This part carries a 25 kg servo motor on a robot's shoulder reducer and closes the reducer's grease room; each robot has two, so 600 are made a year. From the outer face of the reducer's 330 mm flange, a 280 mm pilot with its own O-ring stands 26 mm high, a 232 mm carrier turns up to 33 mm, sixteen M12 screws on 305 mm pass through the flange into the robot, and the motor's face lies at 78 mm, with a 180 mm pilot 4 mm high and four M12 screws on 215 mm. The robot surrounds the flange with a 332 mm bore, which reaches 38 mm past that same outer face. A level 50 mm shaft passes through the middle at up to 2,820 rpm in a 50 × 68 × 8 lip seal; the motor reacts with 70 N m, grease must be filled from the motor side, and a leak must never reach the motor.

Everything here is concentric: two pilots, a seal seat and a turning carrier. So the part is a stepped ring, turned true. A solid disc of this size weighs 48 kg and the finished part about 20 kg, so it starts as a sand casting in cast iron.

The 280 mm bore fits over the reducer's pilot, and a 256 mm step clears the carrier by 5 mm at its end. The rim is 44 mm thick and, at 330 mm across, has 1 mm of air all round in the robot's bore. The sixteen screw heads sink 13 mm into it, outside the 280 mm step.

On the motor side a 180 mm seat, 5 mm deep, centres the servo. Below it the 68 mm seal seat is 14 mm deep, which leaves a dry space behind the 8 mm seal. A groove 6.35 mm wide runs from that space outward under the motor's flange, so a leak drips out there. It must point down when the part is bolted on; it lies 15 degrees off the vertical, to miss the lower grease thread. Two G1/4 threads open into the grease room for filling.

CAD program (build123d, mm):

```python
"""Motor adapter. z points to the motor, and the outer face of the reducer's flange lies at z = 92; y points up on the robot."""

import math
from collections import namedtuple
from build123d import *

LEAD_IN = 1
G14 = 13.16  # pipe thread G1/4
PITCH = {3: 0.5, 4: 0.7, 5: 0.8, 6: 1, 8: 1.25, 10: 1.5, 12: 1.75, G14: 1.337, 16: 2, 20: 2.5}
TAP_DRILL = {3: 2.5, 4: 3.3, 5: 4.2, 6: 5, 8: 6.8, 10: 8.5, 12: 10.2, G14: 11.8, 16: 14, 20: 17.5}
CLEAR = {3: 3.4, 4: 4.5, 5: 5.5, 6: 6.6, 8: 9, 10: 11, 12: 13.5, 16: 17.5, 20: 22}
COUNTERBORE = {5: 10, 6: 11, 8: 14.5, 10: 18, 12: 20, 16: 26}
COUNTERSINK = {10: (22.4, 6, 0.3)}  # ISO 10642: head, key, and how far it lies below the face
DOWN = (Align.CENTER, Align.CENTER, Align.MAX)
Holes = namedtuple("Holes", "plane spots kind size depth sink", defaults=[0])  # tap, tap through, clear (sink: counterbore), countersunk, drill, ream


def polar(radius, angle):
    return radius * math.cos(math.radians(angle)), radius * math.sin(math.radians(angle))


def ring(pcd, count, first=0):
    return [polar(pcd / 2, first + 360 * k / count) for k in range(count)]


def top(z, x=0, y=0):
    return Plane((x, y, z), (1, 0, 0), (0, 0, 1))


Servo = namedtuple("Servo", "frame flange body can length pilot pcd screw shaft reach key tapped")
MAIN_SERVO = Servo(200, 18, 150, 172, 215, 180, 215, 12, 35, 79, (10, 8, 50), 8)
PILOT_H = 4
Reducer = namedtuple("Reducer", "case flange low high length hub bore pcd count screw centre crank_r crank_d post_r post_angles bolt fit dowel dowel_r")
MAIN_RV = Reducer(280, 330, 62, 92, 125, 232, 252, 305, 16, 12, 54, 62, 40, 90, (-18, 0, 18), 16, 0.04, (12, 30), 58)
Taper = namedtuple("Taper", "bore od t b cup roller count angle lean apex s shoulder abutment land seal half")
FORK_BEARING = Taper(40, 68, 19, 19, 14.5, 6.6, 22, 13.86, 12.36, -114.3, 126.2, 60, 46, 50, 8, 50)  # a taper roller bearing used elsewhere on the robot; here only its outside diameter counts, which the seal shares


def case_spots(rv):
    return ring(rv.pcd, rv.count, 180 / rv.count)


def servo_spots(m):
    return ring(m.pcd, 4, 45)


WEEP_BORE = 56
ADAPTER_RIM, ADAPTER_STEP, ADAPTER_TOP = 136, 152, 170
ADAPTER_OUTSIDE = [(MAIN_RV.flange, MAIN_RV.high, ADAPTER_RIM), (280, ADAPTER_RIM, ADAPTER_STEP), (262, ADAPTER_STEP, ADAPTER_TOP)]
ADAPTER_BORES = [(MAIN_RV.case, 122), (256, 130), (180, 143), (WEEP_BORE, 151), (FORK_BEARING.od, ADAPTER_TOP - PILOT_H - 1), (MAIN_SERVO.pilot, ADAPTER_TOP)]
ADAPTER_HOLES = dict(case=Holes(top(ADAPTER_RIM), case_spots(MAIN_RV), "clear", MAIN_RV.screw, ADAPTER_RIM - MAIN_RV.high, 13),
                     motor=Holes(top(ADAPTER_TOP), servo_spots(MAIN_SERVO), "tap", MAIN_SERVO.screw, 21),
                     grease=Holes(top(ADAPTER_TOP), [(0, 116), (0, -116)], "tap through", G14, ADAPTER_TOP - ADAPTER_BORES[1][1]))
WEEP_GROOVE, WEEP_ANGLE = (6.35, 8), -105  # under the servo's flange, it lets a leak run out below before it reaches the brake: width and depth


def section(outside, inside=(), edge=LEAD_IN):
    """Half the section of a turned piece: steps (diameter, from z, to z) outside and inside, both rising, with its outer corners chamfered."""
    run = [(d / 2, z) for d, *ends in outside for z in ends] + [(d / 2, z) for d, *ends in reversed(inside or [(0, outside[0][1], outside[-1][2])]) for z in reversed(ends)]
    points = []
    for k, here in enumerate(Vector(p) for p in run):
        come, go = here - Vector(run[k - 1]), Vector(run[(k + 1) % len(run)]) - here
        size = min(edge, come.length / 3, go.length / 3)
        points += [here - come.normalized() * size, here + go.normalized() * size] if size > 0.1 and here.X and come.cross(go).Z > 0 else [here]
    return Plane.XZ * Face(Wire.make_polygon(points))


def ream_drill(d):
    return round(d, 1) - (0.2 if d <= 13 else 0.5)


def hole_steps(holes):
    """Diameters and depths of a hole; a blind thread is drilled three pitches deeper."""
    if holes.kind == "tap":
        return [(holes.size, holes.depth), (TAP_DRILL[holes.size], holes.depth + 3 * PITCH[holes.size])]
    if holes.kind == "ream":
        return [(holes.size, holes.depth), (ream_drill(holes.size), holes.depth + 1)]
    if holes.kind in ("clear", "countersunk"):
        return [(CLEAR[holes.size], holes.depth + 0.5)] + ([(COUNTERBORE[holes.size], holes.sink)] if holes.sink else [])
    return [(holes.size, holes.depth + 0.5 * holes.kind.endswith("through"))]


def drill(*sets):
    for holes in sets:
        for d, depth in hole_steps(holes):
            with Locations(*places(holes, holes.sink)):
                Cylinder(d / 2, depth, align=DOWN, mode=Mode.SUBTRACT)
        if holes.kind == "countersunk":
            r = countersink(holes.size) / 2
            with Locations(*places(holes)):
                Cone(1, r, r - 1, align=DOWN, mode=Mode.SUBTRACT)


def countersink(m):
    head, _, deep = COUNTERSINK[m]
    return head + 2 * deep


def places(holes, lift=0):
    """Where each screw of a set of holes bears."""
    return [holes.plane.location * Pos(*spot, lift - holes.sink) for spot in holes.spots]


def adapter_inside():
    tops = [MAIN_RV.high] + [z for _, z in ADAPTER_BORES]
    return [(d, *tops[k:k + 2]) for k, (d, _) in enumerate(ADAPTER_BORES)]


with BuildPart() as adapter:
    revolve(section(ADAPTER_OUTSIDE, adapter_inside()))
    with Locations(Pos(0, 0, ADAPTER_TOP) * Rot(0, 0, WEEP_ANGLE)):
        Box(MAIN_RV.flange / 2, *WEEP_GROOVE, align=(Align.MIN, Align.CENTER, Align.MAX), mode=Mode.SUBTRACT)
    drill(*ADAPTER_HOLES.values())

result = adapter.part
```
